An aircraft carries its battery under the body, where hard landings strike. The pack needs a holder that protects it and lets it be changed without tools.

Datum: the body's axis, at the pack's front end.

- Body: 68 mm tube. A fairing on it has a notch 36.4 mm wide, open aft, whose front face is 3.2 mm ahead of the datum.
- Pack: 117 x 50 x 25 mm, 315 g, top 38.5 mm below the axis. Its leads leave the left side, 8 mm from the rear end, at mid-height.
- Two rubber strips, 10 x 100 x 1 mm, lie over the pack, 18 mm either side of the middle.
- Two straps, 16 x 1.5 mm, go round the pack, 50 mm apart.
- The floor is 76.5 mm below the axis; stay at least 8 mm above it.
- The pack goes in from the right.
- 3 g in flight. A blow from below must bypass the cells.

Three a year, used outdoors.

Cells mustn't carry a landing, so the lowest thing here is a skid, 36 mm wide, 2 mm under the pack and 8 mm above the floor. End walls 2 mm thick join it to the roof and lead the blow of a flat landing round the pack into the tube. They also stop the pack fore and aft, with 1 mm of play at each end. A stone under the middle mustn't bend the skid up against the pack. Less than 5 N would do that to a printed skid 1.5 mm thick, and the aircraft weighs 19 N, so the skid is a separate strip of aluminium 6061-T6, 135 x 36 x 3 mm, with rounded edges. It is glued under 6 mm feet turned outward from the end walls, and held by four M2x8 countersunk screws from below, with nuts and thread lock on top of the feet. Feet of 10 mm would cover the front arm's clamp screws, which are reached from below, 13.5 mm ahead of the datum and 18 mm either side of the middle. Three times the aircraft's weight, 56 N, bends this strip 0.4 mm in the middle; the straps under the pack leave 0.5 mm. The strip weighs 39 g, some 30 g more than a printed skid, and the aircraft's designer is asked to allow for that in the balance.

The right side is open for loading. On the left, two short cheeks stop the pack, the rear one notched for the leads. The straps do the holding: at 3 g the pack pulls with 9.3 N.

Three pads, 36 mm wide and curved to the tube, are bonded to it. Between them the straps pass over the roof, in edge notches 17.5 mm wide that keep them in place. The front pad fits the fairing's notch and so sets the position. Windows in roof and end walls save mass. Sintered PA12 makes this open box in one piece, without tooling.

The part in CadQuery (millimetres):

```python
"""Battery cradle. Origin on the fuselage axis, over the battery's front. The end walls stop the pack both ways, and lead a hard landing from the skid past the cells into the tube."""

import cadquery as cq

SLIP = 0.2  # room a side in printed slip joints and bond lines
BODY_R = 34
PACK_L = 117
PACK_W = 50
PACK_H = 25
PACK_PLAY = 1
CRADLE_TOP, CRADLE_T, CRADLE_END, CRADLE_CHEEK, CRADLE_WINDOW = -36, 1.5, 2, 17, (34, 15, 4)
BOND_W, BOND_L, SKID_W, SKID_GAP = 36, 6, 36, 2  # pads bonded to the tube; the skid under the pack, a separate aluminium strip 3 mm thick
SKID_FOOT, SKID_HOLE, SKID_PITCH = 6, 2.4, 24  # feet that carry the skid, and their holes for M2 screws
GRIP_W = 10
GRIP_T = 1
GRIP_X = 18
PACK_TOP = CRADLE_TOP - CRADLE_T - GRIP_T
STRAP_W = 16
STRAP_PITCH = 50
STRAP_Y = [(PACK_L + way * STRAP_PITCH) / 2 for way in (-1, 1)]

room_l, room_h, width = PACK_L + 2 * PACK_PLAY, GRIP_T + PACK_H + SKID_GAP, PACK_W + 2 * CRADLE_END
roof, pack_z = CRADLE_TOP - CRADLE_T, PACK_TOP - PACK_H / 2
bottom = (0, PACK_L / 2, roof - room_h)

cradle = (
    cq.Workplane("XY", origin=bottom)
    .box(width, room_l + 2 * CRADLE_END, room_h + CRADLE_T, centered=(True, True, False))
    .edges("|Y")
    .fillet(1.5)
)

# feet outside the end walls; the skid lies under them
feet = cq.Workplane("XY", origin=bottom).box(
    SKID_W, room_l + 2 * (CRADLE_END + SKID_FOOT), CRADLE_END, centered=(True, True, False)
)
screws = (
    cq.Workplane("XY", origin=bottom)
    .rarray(SKID_PITCH, room_l + 2 * CRADLE_END + SKID_FOOT, 2, 2)
    .circle(SKID_HOLE / 2)
    .extrude(1.5 * CRADLE_END, both=True)
)
cradle = cradle.union(feet).cut(screws)

# the pack goes in from the right; the skid closes the bottom
room = (
    cq.Workplane("XY", origin=(-CRADLE_END + SLIP, PACK_L / 2, roof))
    .rect(width, room_l)
    .extrude(-2 * room_h)
)
# open side between the cheeks
side = (
    cq.Workplane("XY", origin=(width / 2, PACK_L / 2, roof))
    .rect(width, PACK_L - 2 * CRADLE_CHEEK)
    .extrude(-2 * room_h)
)
# notch for the pack's leads
leads = (
    cq.Workplane("YZ", origin=(width / 2, PACK_L - CRADLE_CHEEK, pack_z))
    .slot2D(2 * CRADLE_CHEEK - 6, 9)
    .extrude(-2 * CRADLE_END)
)
window_w, window_h, window_r = CRADLE_WINDOW
end_windows = (
    cq.Workplane("XY", origin=(0, PACK_L / 2, pack_z))
    .box(window_w, 2 * PACK_L, window_h)
    .edges("|Y")
    .fillet(window_r)
)
cradle = cradle.cut(room).cut(side).cut(leads).cut(end_windows)

# windows in the roof, and notches that keep the straps in place
roof_windows = (
    cq.Workplane("XY", origin=(0, 0, roof))
    .pushPoints([(0, y) for y in STRAP_Y])
    .rect(2 * GRIP_X - GRIP_W - 2, STRAP_PITCH - 2 * BOND_L)
    .extrude(CRADLE_T)
    .edges("|Z")
    .fillet(4)
)
strap_notches = (
    cq.Workplane("XY", origin=(0, 0, roof))
    .pushPoints([(x, y) for x in (-width / 2, width / 2) for y in STRAP_Y])
    .rect(2 * CRADLE_END, STRAP_W + 1.5)
    .extrude(CRADLE_T)
)
cradle = cradle.cut(roof_windows).cut(strap_notches)

# pads bonded to the tube
tube = cq.Workplane("XZ", origin=(0, PACK_L / 2, 0)).circle(BODY_R + SLIP).extrude(PACK_L, both=True)
pads = (
    cq.Workplane("XY", origin=(0, 0, CRADLE_TOP))
    .pushPoints([(0, y) for y in (0, PACK_L / 2, PACK_L)])
    .rect(BOND_W, BOND_L)
    .extrude(10)
    .cut(tube)
)

result = cradle.union(pads)
```
